A row of 22 terminal housings and two end stops, 197 mm long in all, needs a rail to IEC 60715 TH35-7.5 that holds it to the panel of an indoor cabinet, pollution degree 3. From the panel face and the rail's centre line, the 1 mm lips have their tops at 7.5 mm and their edges at ±17.5 mm, and the trough is 27 mm wide outside; the housings' feet reach behind the lips to 15.9 mm on one side and 16.3 mm on the other, hard steel claws in the end stops bite the trough's inner sides 4.7 to 5 mm above the panel, and M6 screws sit on a 25 mm grid. A 90 N wire pull tips an 8 mm wide housing with about 3,700 N mm about one lip and so lifts the other, 34 mm away, with about 110 N; the rail may be 225 mm long at most, and 20,000 are needed a year.

The section is fixed by the standard and constant along the length, so it is roll formed from 1 mm DC01 strip, with the slots punched in the flat strip first. Mild steel bends easily and is soft enough for the claws to bite; zinc plating keeps it from rusting.

All four bends have a 1 mm inside radius. That leaves 3 mm of flat under each lip, where the feet need at most 17.5 - 15.9 = 1.6 mm.

Nine slots at 25 mm match the screw grid. They are 6.2 mm wide to pass M6, and 15 mm long, which gives 9 mm of adjustment along the row. From first to last they span 8 × 25 + 15 = 215 mm, so a 220 mm rail closes both end slots and stays under 225 mm.

The 110 N acts 3.7 mm from the middle of the trough wall. Spread over about 16 mm of lip it gives 110 × 3.7 × 6 / (16 × 1²) = 153 MPa. Soft steel can yield near that, so a pull test must prove the lip.

The model, in CadQuery:

```python
"""Rail."""

import cadquery as cq

RAIL_W, RAIL_H, RAIL_T, RAIL_R, TROUGH_W = 35, 7.5, 1, 1, 27
RAIL_L = 220
SLOT_L, SLOT_W, SLOT_PITCH, SLOTS = 15, 6.2, 25, 9


def both_ways(*points):
    """A symmetric outline from its right half."""
    return [*points, *[(-a, b) for a, b in reversed(points)]]


def inner_bend(edge):
    """Sharp edge on the inside of a bend."""
    c = edge.Center()
    return abs(c.y) < RAIL_W / 2 - RAIL_T and RAIL_T / 2 < c.z < RAIL_H - RAIL_T / 2


def outer_bend(edge):
    """Sharp edge on the outside of a bend."""
    c = edge.Center()
    return abs(c.y) < RAIL_W / 2 - RAIL_T and not RAIL_T / 2 < c.z < RAIL_H - RAIL_T / 2


RAIL_OUTLINE = both_ways(
    (TROUGH_W / 2 - RAIL_T, RAIL_T),
    (TROUGH_W / 2 - RAIL_T, RAIL_H),
    (RAIL_W / 2, RAIL_H),
    (RAIL_W / 2, RAIL_H - RAIL_T),
    (TROUGH_W / 2, RAIL_H - RAIL_T),
    (TROUGH_W / 2, 0),
)

rail = (
    cq.Workplane("YZ")
    .polyline(RAIL_OUTLINE)
    .close()
    .extrude(RAIL_L)
    .edges("|X")
    .filter(inner_bend)
    .fillet(RAIL_R)
    .edges("|X")
    .filter(outer_bend)
    .fillet(RAIL_R + RAIL_T)
)

slots = (
    cq.Workplane("XY", origin=(RAIL_L / 2, 0, 0))
    .rarray(SLOT_PITCH, 1, SLOTS, 1)
    .slot2D(SLOT_L, SLOT_W)
    .extrude(RAIL_T)
)

result = rail.cut(slots)
```
